Anyone must be able to stop this robotic lawn mower with one push of a flat hand, anywhere on the button. The button sits in the lid's rear and works two switches under the floor.

Sizes from the floor, midway between two guides, x forward:
- guides at y ±28 run down 29.5 mm from the floor, their bores narrowing from 6.2 to 5.6 mm
- under them a flat bar, with 2.4 mm holes for 2.2 mm screws, must hang from the button; it holds one switch closed at y 42.5 and one at y -47.5, and both open when it sinks, each within 1 mm; either alone stops the mower
- a spring round each guide's mouth, 9 mm across, is 15 high at rest
- travel 3 mm, ending on the floor
- the lid's opening is half an ellipse, ±73 wide, its front at x 24, open to the rear edge at x -21; the lid's dome, of radius 650, is about 20 mm up here and highest at x 111

It must be seen from afar, in sun and rain. 10,000 a year.

A palm needs area, so the button fills the opening with 1 mm of air: 142 mm wide over its rounded rear corners and 44 deep. It is moulded in red ASA, which keeps its colour outdoors. Its top follows the lid's dome but stands 4.5 mm proud, so a hand finds it without looking.

It is a hood with a 2 mm skirt and a 2.3 mm top. The skirt ends 3 mm above the floor, and that gap is the travel: a hard blow goes into the floor and not into the switches.

Two 5 mm stems run down through the guides, and the bar is screwed to their ends. Pushed at one end, the button tips a little. With 0.6 mm of play over 29.5 mm of guide a stem leans by about 1.2 degrees at most, and the bar's end on that side still goes down. Even if the stems jam there, with the bar still up against the other guide, it has sunk by 70.5 x 0.6 / 29.5 = 1.4 mm at the nearer switch, and 1 mm opens that.

Crossed ribs round each stem end 15 mm above the floor and rest on the springs.

CAD program (build123d, mm):

```python
"""Stop button. The floor lies at z = 197.5, and the point midway between the guides at x = -101, y = 0."""

import math
from build123d import *

DRAFT = 0.6
SIDES = (1, -1)  # left, right
PILOT = {2.2: 1.7, 2.9: 2.3, 4.2: 3.3}  # holes for thread-forming screws
DISH_Z = 197.5
LID_CROWN, LID_R = (10, 227), 650  # x and z of the highest point; radius of the top
LID_REAR = -122
BUTTON_FRONT, BUTTON_HALF, BUTTON_PROUD, BUTTON_WALL, BUTTON_TRAVEL = -78, 72, 4.5, 2, 3
STEM_AT = (-101, 28)
STEM_D = 5
STEM_END = 168
BUTTON_SPRING = (0.7, 9, 5, 20, 15)


def lean(height, angle=DRAFT):
    return abs(height) * math.tan(math.radians(angle))


def between(*levels, ruled=True):
    """A solid through outlines, each given as (face, z)."""
    return Solid.make_loft([face.outer_wire().moved(Pos(0, 0, z)) for face, z in levels], ruled)


def walled(outline, root, end, grow=0.0, angle=DRAFT):
    """outline(grow) at the height root, narrowing toward the height end."""
    return between((outline(grow), root), (outline(grow - lean(end - root, angle)), end))


def post(x, y, root, end, d, angle=DRAFT):
    """A boss or a core pin: d across at its end, wider at its root."""
    return Solid.make_cone(d / 2 + lean(end - root, angle), d / 2, abs(end - root), Plane((x, y, root), z_dir=(0, 0, end - root)))


def pilot(x, y, mouth, end, screw):
    """The cored hole for a thread-forming screw."""
    r = PILOT[screw] / 2 + 0.05
    return Solid.make_cone(r, r - lean(end - mouth, 0.5), abs(end - mouth), Plane((x, y, mouth), z_dir=(0, 0, end - mouth)))


def oblong(x, y, length, width, r=0.0, turn=0.0):
    with BuildSketch() as sketch:
        with Locations((x, y)):
            RectangleRounded(length, width, r, rotation=turn) if r else Rectangle(length, width, rotation=turn)
    return sketch.face()


def pad(x, y, root, end, length, width, r=0.0, turn=0.0, angle=DRAFT):
    """A block or a pocket: length by width at its end, wider at its root."""
    more = lean(end - root, angle)
    return between((oblong(x, y, length + 2 * more, width + 2 * more, r and r + more, turn), root), (oblong(x, y, length, width, r, turn), end))


def crown(grow=0.0):
    return Solid.make_sphere(LID_R + grow, Plane((LID_CROWN[0], 0, LID_CROWN[1] - LID_R), x_dir=(0, 0, -1), z_dir=(0, 1, 0)))


def crown_z(x, y, grow=0.0):
    return LID_CROWN[1] - LID_R + math.sqrt((LID_R + grow) ** 2 - (x - LID_CROWN[0]) ** 2 - y**2)


def button_outline(grow=0.0):
    with BuildSketch() as sketch:
        with Locations((LID_REAR + 1, 0)):
            Ellipse(BUTTON_FRONT - LID_REAR - 1 + grow, BUTTON_HALF + grow)
        with Locations((LID_REAR + 600, 0)):
            Circle(600 + grow, mode=Mode.INTERSECT)
        fillet(sketch.vertices().filter_by(lambda v: abs(v.Y) > 1), 3.5 + grow)
    return sketch.face()


low, w, seat = DISH_Z + BUTTON_TRAVEL, BUTTON_WALL, DISH_Z + BUTTON_SPRING[4]
with BuildPart() as button:
    add(walled(button_outline, low, low + 32, 0, 1) & crown(BUTTON_PROUD))
    fillet(button.faces().filter_by(GeomType.SPHERE)[0].edges(), 2.8)
    add(walled(button_outline, low - 1, low + 32, -w, 1) & crown(BUTTON_PROUD - w - 0.3), mode=Mode.SUBTRACT)
    for s in SIDES:
        x, y = STEM_AT[0], s * STEM_AT[1]
        top = crown_z(x, y, BUTTON_PROUD - 1.2)
        add([post(x, y, top, STEM_END, STEM_D), *[pad(x, y, top, seat, 10, 1.5, turn=a) for a in (0, 90)]])
        add(pilot(x, y, STEM_END, STEM_END + 12, 2.2), mode=Mode.SUBTRACT)

result = button.part
```
